- Carries oil from the float valve of an oil separator back to the compressor's suction pipe, in a refrigeration cabinet.
- Datum: the mouth of the separator's socket. It faces right, has a 3.1 mm bore and is 8 mm deep.
- Suction pipe: copper, 10 mm outside and 8 mm bore, running front to rear. Its axis passes 19.5 mm to the right of the datum and 30 mm below it.
- Its 3.1 mm branch hole is 40 mm forward of the datum, on the pipe's right-hand side, so it faces away from the separator.
- Room: the cabinet cover is 40.8 mm to the right of the datum.
- Pressure: up to 26 bar at cut-out; must bear 78 bar.
- The separator is fixed. The suction pipe moves slightly with the compressor on its rubber mounts.
- Carries refrigerant and ester oil. 120 needed a year.

The branch hole faces away from the separator, so the pipe has to pass outside the suction pipe and turn back into it. I bend it from 3 × 0.6 mm copper tube, which brazes to the copper suction pipe and suits the refrigerant and oil.

- **Route:** out to the right, forward 40 mm, down 30 mm, then back to the left, with three right-angle bends. The middle runs lie 14 mm outside the suction pipe's axis. That leaves 7.5 mm to the suction pipe and 5.8 mm to the cover.
- **Bends:** 6 mm radius, twice the diameter. The last one ends 3 mm before the suction pipe, so a straight end enters the hole.
- **Ends:** one fills the 8 mm socket. The other stands 3 mm inside the suction bore, where filler can't run over its mouth.
- **Movement:** about 117 mm of thin tube in three directions gives a little as the compressor shakes.
- **Pressure:** 7.8 × 1.8 / (2 × 0.6) = 12 MPa at 78 bar, which is low for soft copper.

The part in CadQuery (millimetres):

```python
"""Oil pipe, in the cabinet's coordinates: x rearward, y to the left, z up. The datum, the mouth of the separator's socket, is at (425, -178, 72.5)."""

import cadquery as cq

Y = cq.Vector(0, 1, 0)

FOOT_H = 15
BASE_T = 2.5
THIN = 1.2
FLOOR = FOOT_H + BASE_T
SOCKET = 8
BOX_Y = (72, 208)
PLATES = (76, 206, 30)
STUB = 15
SPACER = 30
PORT_Y = BOX_Y[1] - THIN - SPACER - PLATES[2] - STUB
PIPE_Y = PORT_Y - 32
SEPARATOR_Y = PORT_Y + 27.5
OIL_AT = cq.Vector(425, -138, FLOOR)
OIL_LINE = (3, 1.8)
OIL_STUB = cq.Vector(0, -40, 55)
CLIP_H = 25
WARM_Y = OIL_AT.y - (SEPARATOR_Y - PIPE_Y)


def jumper(size, y, start, *via, end):
    """A pipe between two sockets that open toward -y; its middle lies in the plane y."""
    middle = [cq.Vector(x, y, z) for x, z in [(start.x, start.z), *via, (end.x, end.z)]]
    path = cq.Wire.makePolygon([start, *middle, end]).fillet(2 * size[0])
    return (
        cq.Workplane("XZ", origin=start.toTuple())
        .circle(size[0] / 2)
        .circle(size[1] / 2)
        .sweep(path)
    )


OIL_TAP = cq.Vector(OIL_AT.x - 40, WARM_Y, FLOOR + CLIP_H)

start = OIL_AT + OIL_STUB + Y * SOCKET

result = jumper(OIL_LINE, WARM_Y - 14, start, (OIL_TAP.x, start.z), end=OIL_TAP - Y)
```
